One lid closes the air duct and both pad drives of a window robot, and carries fan, tank and boards; z counts from the glass, x and y from the fan's axis. It rests on the base at z 26, over 58 mm wheels, 8 mm wide about z 34, on shafts at (0, ±77.5) whose upper 8x16x5 mm bearings start at z 39.5 and push sideways with 60 N; 31.4 mm beside each shaft, 18 degrees off y, lie an 8 mm worm and a 27.7x47 mm motor that needs cooling. A 68 mm impeller draws 2,800 Pa through an inlet ring, 22 to 24.4 mm across and ending at z 25.8, under a motor unit seated at z 40; the main board at (±37, 54) and (±22, 115) and the tank at (-4, -57), (-4, -98) and (35, -91) rest at z 56, a pressure sensor taps the duct at (-52, 38), and 50,000 are needed yearly.

If one piece holds both upper bearings and closes the duct, a single alignment on the base serves both shafts. I mould it in ABS, parted under its 1.8 mm deck, so that one core forms both drive rooms.

Each dome clears its wheel by about 1.6 mm, and its bearing seat measures 16.04 mm, with a lead-in for blind assembly. Ribs 1.5 mm high stiffen the dome round the seat, which takes the 60 N.

The impeller's inlet ring runs in a trough with 0.5 mm on either side. About 0.9 l/s still leaks back round it, beside 2.2 l/s drawn through the pads; together they take 18 W at the fan's shaft, within the 19.6 W that its motor is rated for. Two notches, 10 mm wide, in the fan's wall blow on the drive motors, whose cans are bare in windows of their humps.

Posts carry board and tank at z 56. They are cored from below under their screw holes, which avoids thick sections, and gussets tie the outer ones to the domes. Slots for locating pegs point in two directions, so that they fix the lid without fighting each other.

The part in CadQuery (millimetres):

```python
"""Housing. Fan housing and gear cover: one lid over duct, wheels, worms and drive motors."""

import math
import cadquery as cq

LENGTH = 295
WIDTH = 142
THIN_WALL = 1.6
RIB = 1.2
DRAFT = 1
RIB_DRAFT = 0.6
PILOT_D, CLEAR_D, BOSS_D = 2.35, 3.2, 5.8  # for ST2.9 screws
SMALL_PILOT_D = 1.8
SMALL_BOSS_D = 4.6
DECK_Z = 26
DECK_TOP = 27.8
PAD_TOP = 28.6
DOME_Z = 42.2
POST_Z = 56
PLAY = 0.2
DUCT_X = 21
DUCT_END_R = 32.4
TAPPING_AT = (-52, 38)
PEGS = [(k * x, k * y, angle) for k in (1, -1) for x, y, angle in ((-10, 113, 90), (44.5, -10.5, 0))]
PEG_D = 3
PEG_PLAY = 0.05
HOUSING_SCREWS = [(k * x, k * y) for k in (1, -1) for x, y in ((0, 114.5), (-30, 100), (46, 82), (-28, 50), (44.5, -3))]
CLOTH_D = 140
DISC_Y = (LENGTH - CLOTH_D) / 2
DRIVE_ANGLE, WORM_Z = 18, 34
MODULE = 0.8
TEETH = 70
WORM_PITCH_D = 6.4
LEAD_ANGLE = math.degrees(math.asin(MODULE / WORM_PITCH_D))
WORM_LEAD = math.pi * MODULE / math.cos(math.radians(LEAD_ANGLE))
WHEEL_PITCH_R = TEETH * WORM_LEAD / (2 * math.pi)
WORM_X = WHEEL_PITCH_R + WORM_PITCH_D / 2
WORM_SHOULDER = 16.5
WORM_END = 22.3
WORM_BEARING_D = 9
WORM_BEARING_W = 4
MOTOR_D = 27.7
MOTOR_L = 47
MOTOR_Y = -26
PLATE_FLOAT = 0.4
HUMP_R, HUMP_FRONT, HUMP_END = 15, MOTOR_Y + 5, -58
HUMP_WINDOW_W, HUMP_WINDOW_Y, TUNNEL_VENT_W, TUNNEL_VENT_Y = 24, (-55, -39), 9, (-17.5, -11)
BLAST_ANGLE, BLAST_W, BLAST_Z = DRIVE_ANGLE + 8, 10, 31  # a port in the fan's wall blows on each motor
DOME_R, TUNNEL_W = 30.6, 13.6
TUNNEL = (WORM_X - TUNNEL_W / 2, WORM_X + TUNNEL_W / 2, HUMP_FRONT - 1, WORM_END + 0.8)
BEARING_D = 16
BEARING_W = 5
BEARING_Z = (19, 39.5)
BEARING_SEAT_D = 16.04
EYE_R, EYE_Z, EYE_GAP = 11, 25.8, 0.5  # the eye's ring runs in a trough of the housing, with this gap on both sides
FAN_WALL_R = 39.8
FAN_WALL_Z = 40
FAN_DECK_R = 48.5
FAN_SCREW_R = 44.5
FAN_SCREW_ANGLE = 65
TANK_SCREWS = [(-4, -57), (-4, -98), (35, -91)]
SENSOR_Z = 31
MAIN_SCREWS = [(-37, 54), (37, 54), (-22, 115), (22, 115)]
SENSOR_SCREW_PITCH = 24
SENSOR_SCREWS = [(TAPPING_AT[0], TAPPING_AT[1] + k * SENSOR_SCREW_PITCH / 2) for k in (-1, 1)]
O_RING_BORE, O_RING_CORD = 8, 1.5
DISCS = [(0, -DISC_Y), (0, DISC_Y)]
DRIVES = [(0, -DISC_Y, DRIVE_ANGLE + 180), (0, DISC_Y, DRIVE_ANGLE)]


def polar(r, angle):
    """A place on a circle about the fan, turned outward."""
    return r * math.cos(math.radians(angle)), r * math.sin(math.radians(angle)), angle


FAN_EARS = [polar(FAN_SCREW_R, FAN_SCREW_ANGLE + 90 * k) for k in range(4)]


def location(x, y, angle=0):
    return cq.Location(cq.Vector(x, y, 0), cq.Vector(0, 0, 1), angle)


def placed(places, *shapes):
    """The shapes at each of the places, which are (x, y) or (x, y, angle)."""
    return cq.Workplane("XY").newObject([shape.moved(location(*place)) for place in places for shape in shapes])


def lean(height, angle=RIB_DRAFT):
    """How far a drafted face moves over a height."""
    return abs(height) * math.tan(math.radians(angle))


def rod(d, z0, z1):
    return cq.Solid.makeCylinder(d / 2, z1 - z0, cq.Vector(0, 0, z0), cq.Vector(0, 0, 1))


def post(d, root, tip, angle=RIB_DRAFT):
    """A boss or core pin: d across at its tip, wider at its root."""
    return cq.Solid.makeCone(d / 2 + lean(tip - root, angle), d / 2, abs(tip - root), cq.Vector(0, 0, root), cq.Vector(0, 0, tip - root))


def rib(x0, x1, y0, y1, root, tip, angle=RIB_DRAFT):
    """A rib or a blade of steel, with these sizes at its tip."""
    more = 2 * lean(tip - root, angle)
    plane = cq.Plane(((x0 + x1) / 2, (y0 + y1) / 2, root), (1, 0, 0), (0, 0, tip - root))
    return cq.Workplane(plane).rect(x1 - x0 + more, y1 - y0 + more).extrude(abs(tip - root), taper=angle).val()


def hoop(inner, outer, root, tip, angle=RIB_DRAFT):
    """A round wall with these radii at its tip, thicker at its root."""
    more = lean(tip - root, angle)
    return turned((inner - more, root), (outer + more, root), (outer, tip), (inner, tip))


def turned(*points):
    """The (radius, z) outline revolved about z."""
    return cq.Workplane("XZ").polyline(points).close().revolve(360, (0, 0), (0, 1)).val()


def slot(length, width, at=(0, 0), rotation=90):
    """A slot as deep as the deck."""
    return cq.Workplane("XY", origin=(at[0], at[1], DECK_Z)).slot2D(length, width, rotation).extrude(DECK_TOP - DECK_Z).val()


def duct_deck(grow):
    """The deck over the duct between the two gear pockets, with its branch to the pressure tapping; 0 is the middle of its wall."""
    plan = (
        cq.Sketch()
        .rect(2 * (DUCT_X + grow), 2 * (DISC_Y - 15))
        .push(DISCS)
        .circle(DUCT_END_R - grow, mode="s")
        .reset()
        .vertices()
        .fillet(2.5 + grow)
        .reset()
    )
    width = 2 * (5 + grow)
    return (
        cq.Workplane("XY", origin=(0, 0, DECK_Z))
        .placeSketch(plan)
        .extrude(DECK_TOP - DECK_Z)
        .union(slot(-TAPPING_AT[0] + width, width, (TAPPING_AT[0] / 2, TAPPING_AT[1]), 0))
    )


def hump(r, y0, y1, low):
    """A drafted arch over the motor, from y0 to y1 at its crest."""
    x, z = r * math.cos(math.radians(DRAFT)), WORM_Z + r * math.sin(math.radians(DRAFT))
    foot = x + lean(z - low, DRAFT)
    return (
        cq.Workplane("XZ", origin=(0, y1 + 1, 0))
        .moveTo(WORM_X - x, z)
        .threePointArc((WORM_X, WORM_Z + r), (WORM_X + x, z))
        .lineTo(WORM_X + foot, low)
        .lineTo(WORM_X - foot, low)
        .close()
        .extrude(y1 - y0 + 2)
        .intersect(rib(0, WIDTH, y0, y1, low - 1, WORM_Z + r + 1))
    )


def drive_room():
    """The housing's hollow over one wheel, worm and motor."""
    ceiling, seat = DOME_Z - THIN_WALL, BEARING_Z[1] + BEARING_W
    room = (
        cq.Workplane(obj=post(2 * DOME_R, DECK_Z, ceiling, DRAFT))
        .union(rib(*TUNNEL, DECK_Z, ceiling, DRAFT))
        .union(rib(WORM_X - 11, WORM_X, HUMP_FRONT - 1, HUMP_FRONT + 5, DECK_Z, ceiling, DRAFT))
        .union(hump(HUMP_R, MOTOR_Y - PLATE_FLOAT, HUMP_FRONT, DECK_Z))
        .union(hump(HUMP_R, HUMP_END, MOTOR_Y - 2.4, DECK_Z))
        .union(hump(MOTOR_D / 2, MOTOR_Y - MOTOR_L - 5, MOTOR_Y + 1, DECK_Z))
    )
    # The rib that keeps the worm's bearing down, and the upper bearing's boss
    keeper = rib(-3, 3, -RIB / 2, RIB / 2, DOME_Z, WORM_Z + WORM_BEARING_D / 2)
    room = room.cut(placed([(WORM_X, WORM_SHOULDER + WORM_BEARING_W / 2)], keeper))
    mouth = BEARING_Z[1]
    room = room.cut(rod(BEARING_D + 4, mouth, DOME_Z))
    return room.union(
        turned((0, mouth), (BEARING_D / 2 + 0.5, mouth), (BEARING_SEAT_D / 2, mouth + 0.5), (BEARING_SEAT_D / 2, seat), (6.6, seat), (6.6, seat + 1), (0, seat + 1))
    )  # for a 688 bearing


x0, x1, y0, y1 = TUNNEL
bars = cq.Workplane("XY", origin=(0, 0, DOME_Z)).rarray(14, 1, 3, 1).rect(RIB, 2 * DOME_R).extrude(1.5)
grid = (
    bars.union(bars.rotate((0, 0, 0), (0, 0, 1), 90))
    .intersect(rod(2 * (DOME_R - 1), DOME_Z, DOME_Z + 1.5))
    .rotate((0, 0, 0), (0, 0, 1), -DRIVE_ANGLE)
)
case = (
    cq.Workplane(obj=post(2 * (DOME_R + THIN_WALL), DECK_Z, DOME_Z, DRAFT))
    .edges(">Z")
    .fillet(1.5)
    .union(rib(x0 - THIN_WALL, x1 + THIN_WALL, y0, y1 + THIN_WALL, DECK_Z, DOME_Z + 0.3, DRAFT))
    .union(hump(HUMP_R + THIN_WALL, HUMP_END - THIN_WALL, HUMP_FRONT + THIN_WALL, DECK_Z))
    .union(post(BEARING_D + 4, DOME_Z - 1, BEARING_Z[1] + BEARING_W + 1 + THIN_WALL, DRAFT))
    .union(grid)
)
windows = [  # they bare the motor's can and the worm's hub to the moving air
    rib(WORM_X - width / 2, WORM_X + width / 2, *ends, POST_Z, low, 3)
    for width, ends, low in ((HUMP_WINDOW_W, HUMP_WINDOW_Y, WORM_Z + 6), (TUNNEL_VENT_W, TUNNEL_VENT_Y, DOME_Z - 2))
]
port = (
    cq.Workplane(obj=rib(-1.7, 1.7, -BLAST_W / 2, BLAST_W / 2, FAN_WALL_Z, BLAST_Z, DRAFT))
    .edges("<Z and |X")
    .fillet(3)
)

housing = (
    cq.Workplane(obj=rod(2 * FAN_DECK_R, DECK_Z, DECK_TOP))
    .union(duct_deck(2.5))
    .union(placed(DISCS, rod(2 * (DOME_R + 4), DECK_Z, DECK_TOP)))
)
for x, y, *_ in HOUSING_SCREWS + MAIN_SCREWS + TANK_SCREWS + PEGS:
    inward = cq.Vector(-x, math.copysign(DISC_Y, y) * (abs(y) > 60) - y, 0).normalized()
    housing = housing.union(slot(10 + 9, 9, (x + 5 * inward.x, y + 5 * inward.y), math.degrees(math.atan2(inward.y, inward.x))))
sensor_deck = cq.Workplane("XY").box(36, 32, DECK_TOP - DECK_Z, centered=(True, True, False)).translate((-DUCT_X - 12, TAPPING_AT[1] - 2, DECK_Z))
motor_deck = (
    cq.Workplane("XY")
    .box(16, HUMP_FRONT - HUMP_END, DECK_TOP - DECK_Z, centered=(True, True, False))
    .translate((WORM_X - HUMP_R, (HUMP_FRONT + HUMP_END) / 2, DECK_Z))
)
housing = (
    housing.union(slot(SENSOR_SCREW_PITCH + 16, 16, TAPPING_AT))
    .union(sensor_deck)
    .union(placed(DRIVES, motor_deck.val()))
    .union(placed(DRIVES, case.val()))
    .union(hoop(FAN_WALL_R - THIN_WALL, FAN_WALL_R, DECK_TOP, FAN_WALL_Z))
    .union(placed(FAN_EARS, post(BOSS_D, DECK_TOP, FAN_WALL_Z), rib(FAN_WALL_R - FAN_SCREW_R - 0.5, -1.5, -RIB / 2, RIB / 2, DECK_TOP, FAN_WALL_Z - 1)))
    .union(placed(HOUSING_SCREWS, rod(7, DECK_TOP, PAD_TOP)))
    .union(placed(MAIN_SCREWS + TANK_SCREWS, post(BOSS_D, DECK_TOP, POST_Z)))
)
for x, y in (*MAIN_SCREWS, TANK_SCREWS[-1]):  # gussets from the outer posts to the gear cover
    gusset = rib(2, math.hypot(x, abs(y) - DISC_Y) - DOME_R - 0.5, -RIB / 2, RIB / 2, DECK_Z + 1, DOME_Z - 2)
    housing = housing.union(placed([(x, y, math.degrees(math.atan2(math.copysign(DISC_Y, y) - y, -x)))], gusset))
housing = (
    housing.union(placed(SENSOR_SCREWS, post(SMALL_BOSS_D, DECK_TOP, SENSOR_Z)))
    .union(placed([TAPPING_AT], post(O_RING_BORE + 2 * O_RING_CORD + 3, DECK_TOP, SENSOR_Z)))
    .cut(placed(DRIVES, drive_room().val()))
    .cut(placed(DRIVES, *windows))
    .cut(placed([polar(FAN_WALL_R - THIN_WALL / 2, BLAST_ANGLE + turn) for turn in (0, 180)], port.val()))
)
# The fan's inlet, and round it the trough that the impeller's eye runs in
inner, outer, floor = EYE_R - EYE_GAP, EYE_R + RIB + EYE_GAP, EYE_Z - 0.8
housing = (
    housing.union(post(2 * (outer + RIB), DECK_Z, floor - RIB))
    .union(post(2 * inner, DECK_TOP, DECK_TOP + 0.8))
    .cut(hoop(inner + 0.03, outer, DECK_TOP, floor))
    .cut(post(2 * (inner - RIB), DECK_TOP + 0.8, floor - RIB))
    .cut(placed([TAPPING_AT], rod(O_RING_BORE + 2 * O_RING_CORD + PLAY, SENSOR_Z - 0.8 * O_RING_CORD, SENSOR_Z)))
    .cut(placed([TAPPING_AT], post(7, SENSOR_Z, DECK_Z)))
    .cut(placed(HOUSING_SCREWS, post(CLEAR_D, PAD_TOP, DECK_Z)))
)
for x, y, angle in PEGS:
    housing = housing.cut(slot(PEG_D + 1, PEG_D + PEG_PLAY, (x, y), angle))
housing = (
    housing.cut(placed(FAN_EARS, post(PILOT_D - 0.2, FAN_WALL_Z, DECK_TOP)))
    .cut(placed(SENSOR_SCREWS, post(SMALL_PILOT_D - 0.1, SENSOR_Z, DECK_Z)))
    .cut(placed(MAIN_SCREWS + TANK_SCREWS, post(PILOT_D - 0.2, POST_Z, POST_Z - 10)))
    # The board's and the tank's posts are hollow under their pilot holes
    .cut(placed(MAIN_SCREWS + TANK_SCREWS, post(CLEAR_D - PLAY, DECK_Z, POST_Z - 10)))
)

result = housing
```
